- Purpose: hold a lift-out dust bin down in its bay on a robot cleaner. The user just pulls the bin up or pushes it in.
- Datum: a 2.4 mm screw hole in the floor of a recess ahead of the bay; floor z = 0, y toward the bin.
- The recess is 27 mm wide and reaches from y = −6 to the open bay. An ST2.2 × 6.5 screw comes up through its floor, which is 2 mm thick.
- The bin's lid has a straight front edge at y = 10.2, from z = 7.4 to 10.0, with a lead-in chamfer below.
- The robot's closed cover lies at z = 12.7.
- Hold at least 10 N upward, so that a full bin stays in when the robot is turned over. Let go below 35 N, as the robot itself weighs 40 N and must not come up with the bin.
- Daily use, dusty, 5 to 40 °C.
- 100,000 a year.

With no button to press, the catch has to spring aside both ways. Acetal bears that daily bending, and it slides well on the bin's edge.

An upright blade, 0.9 mm thick and about 25 mm wide, rises from a screwed foot. Its barb reaches 0.8 mm over the lid. The underside slopes at 45°, so a pull cams the blade back; the upper side is steeper, for easy closing.

At release the lid's edge bears on the barb's tip, 7.8 mm above the foot. The blade's strain is then 1.5 × 0.9 × 0.8 / 7.8² = 1.8%, which acetal takes repeatedly. With a modulus of 2,700 MPa the blade there gives 7.8³ / (3 × 2,700 × 1.52) = 0.039 mm for each newton of side force. The foot, 3 mm thick and free for 8 mm between rib and blade, bends up as well: that adds 9.3² × 8 / (2,700 × 56) = 0.005 mm, and the upward pull on foot and blade another 0.011 mm. So the barb's 0.8 mm takes 0.8 / 0.055 = 14.5 N. The barb leans back by then, and with a friction of 0.2 the pull is 1.1 times the side force.

The bin thus lets go at about 16 N, between the limits of 10 and 35. The foot owes its thickness to this sum: one of 1.6 mm would bend up so far that the bin let go at about 7 N, 3 N short of the 10 N that the latch must hold. The force grows nearly with the cube of the blade's thickness, so it is to be tested on moulded pieces.

A rib 4 mm high stiffens the foot across its width and holds the screw's boss. The tip ends at z = 12.5, just under the cover.

The part in FreeCAD (millimetres):

```python
"""Bin latch, drawn where it sits in the robot: the brief's datum is at x = 0, y = LATCH_Y, z = Z_LATCH, and the axes point the same way."""

import math
import FreeCAD as App
import Part
from FreeCAD import Vector

CLEAR_WALL = 2.6
DRAFT = 1
RIB_DRAFT = 0.6
PIN_DRAFT = 0.75
SMALL_PILOT = 1.9
SMALL_BOSS = 4.6
Z_TOP = 80
Z_LINING = 76.7
BIN_FRONT = -19.6
Z_BIN = 70
Z_BIN_LID = Z_BIN + 1.4
Z_LATCH = 64
LATCH_Y = -31


def tan(angle):
    return math.tan(math.radians(angle))


def poly(*corners):
    """A polygon face from its corner points."""
    points = [Vector(*c) for c in corners]
    return Part.Face(Part.makePolygon(points + points[:1]))


def oblong(at, w, h, r, z):
    """A rectangular wire with rounded corners, centred on at, at height z."""
    x, y = w / 2 - r, h / 2 - r
    arcs = []
    for cx, cy, start in ((x, y, 0), (-x, y, 90), (-x, -y, 180), (x, -y, 270)):
        angles = [math.radians(start + a) for a in (0, 45, 90)]
        arcs.append([Vector(at[0] + cx + r * math.cos(a), at[1] + cy + r * math.sin(a), z) for a in angles])
    edges = []
    for arc, after in zip(arcs, arcs[1:] + arcs[:1]):
        edges.append(Part.Arc(*arc).toShape())
        edges.append(Part.LineSegment(arc[-1], after[0]).toShape())
    return Part.Wire(edges)


def pad(at, w, h, r, z0, z1, draft=RIB_DRAFT):
    """A rounded oblong drawn out from z0 to z1; it narrows toward z1."""
    inset = (z1 - z0) * tan(draft)
    return Part.makeLoft([oblong(at, w, h, r, z0), oblong(at, w - 2 * inset, h - 2 * inset, r - inset, z1)], True, True)


def boss(at, z0, z1, d):
    """Drafted round boss, d across at its free end z1."""
    return Part.makeCone(d / 2 + (z1 - z0) * tan(DRAFT), d / 2, z1 - z0, Vector(*at, z0))


def pilot(at, z0, z1, d):
    """Cored hole for a thread-forming screw, with its mouth at z0."""
    return Part.makeCone(d / 2, d / 2 - (z1 - z0) * tan(PIN_DRAFT), z1 - z0, Vector(*at, z0))


edge, lid, top = BIN_FRONT - 1.2, Z_BIN_LID + CLEAR_WALL, Z_LINING - 0.2

section = [(LATCH_Y - 4.6, Z_LATCH), (edge - 0.3, Z_LATCH), (edge - 0.2, lid - 0.2), (edge + 0.8, lid + 0.8), (edge + 0.8, lid + 1.1),
    (edge - 0.2, top), (edge - 1.05, top), (edge - 1.2, Z_LATCH + 3), (LATCH_Y - 4.6, Z_LATCH + 3)]  # a thick foot, which hardly bends up under the bin's pull
latch = poly(*[(-15, y, z) for y, z in section]).extrude(Vector(30, 0, 0))

# the ends lean in toward the top
x_top = 12.6 - (Z_TOP - Z_LATCH) * tan(RIB_DRAFT)
ends = poly((-12.6, -50, Z_LATCH), (12.6, -50, Z_LATCH), (x_top, -50, Z_TOP), (-x_top, -50, Z_TOP))
latch = latch.common(ends.extrude(Vector(0, 50, 0)))

rib = pad((0, LATCH_Y), 24.8, 2, 0.5, Z_LATCH + 1, Z_LATCH + 7)
latch = latch.fuse(rib).removeSplitter()
latch = latch.fuse(boss((0, LATCH_Y), Z_LATCH + 1, Z_LATCH + 7, SMALL_BOSS)).removeSplitter()
latch = latch.cut(pilot((0, LATCH_Y), Z_LATCH, Z_LATCH + 5.6, SMALL_PILOT))

result = latch
Part.show(result)
```
